- Purpose: to stiffen the top edge of a thin oval wall, from which a hot casserole hangs. The wall's edge is curled outward over this part and hides it.
- Wall: nickel-plated brass, 0.91 mm. Outer face 210 x 150 mm; end arcs R60 centred 45 mm either side of the middle, side arcs R135. This part lies against that face.
- Wall's seam: at the rear, 76 to 89 mm round from the right-hand end.
- Heights from the table: the finished curl's crest must be at 114.5 mm, where the dish rests. Handle brackets below it reach up to 109 mm.
- Load: 40 N from the dish and another 100 N when hands lean on its lid, both spread round the edge, and 50 N pulls on a handle at either end.
- Washing water can creep into the curl.
- 20,000 a year.

Between the brackets and the dish's seat there are 5.5 mm. The curl takes two thicknesses of sheet, 1.8 mm, so at most 3.7 mm is left. I choose 3.2 mm round wire, which leaves about 0.5 mm for closing the curl. Stiffness goes with the fourth power of the diameter, so I don't go thinner: 2.5 mm would be only 37 per cent as stiff.

It is brass, like the wall. Steel would rust unseen in the wet curl.

A cut length of about 580 mm is bent into the oval hoop, with its centre 1.6 mm outside the wall's face. The ends meet in the middle of the front with a 0.4 mm gap. That is well away from the wall's seam at the rear, so unbroken wire bridges the seam. The ends need no joint, as the curl holds them in line.

CAD program (FreeCAD, mm):

```python
"""Bead wire. It bridges the band's seam, and its own ends meet at the front."""

from math import atan2, degrees

import FreeCAD as App
import Part
from FreeCAD import Vector

END_R, SIDE_R = 60, 135
END_X, SIDE_Y = 45, 60  # the arcs' centres
BEAD_Z = 112
WIRE_D, WIRE_GAP = 3.2, 0.4  # the bead is closed round a wire
END_ANGLE = degrees(atan2(SIDE_Y, END_X))  # half of an end arc
HALF_WIDTH = SIDE_R - SIDE_Y

ORIGIN, Z_AXIS = Vector(0, 0, 0), Vector(0, 0, 1)


def round_oval():
    """A section carried once round the oval."""
    arcs = [
        (Vector(END_X, 0, 0), END_R, -END_ANGLE, 2 * END_ANGLE),
        (Vector(0, -SIDE_Y, 0), SIDE_R, END_ANGLE, 180 - 2 * END_ANGLE),
    ]
    ring = []
    for turn in (0, 180):
        for centre, r, start, angle in arcs:
            circle = Part.makeCircle(WIRE_D / 2, Vector(r + WIRE_D / 2, 0, BEAD_Z), Vector(0, 1, 0))
            arc = Part.Face(Part.Wire(circle)).revolve(ORIGIN, Z_AXIS, angle)
            arc.rotate(ORIGIN, Z_AXIS, start)
            arc.translate(centre)
            arc.rotate(ORIGIN, Z_AXIS, turn)
            ring.append(arc)
    return ring[0].multiFuse(ring[1:]).removeSplitter()


gap = Part.makeBox(
    WIRE_GAP, 4 * WIRE_D, 2 * WIRE_D,
    Vector(-WIRE_GAP, -HALF_WIDTH - 2 * WIRE_D, BEAD_Z - WIRE_D),
)
wire = round_oval().cut(gap)

result = wire
Part.show(result)
```
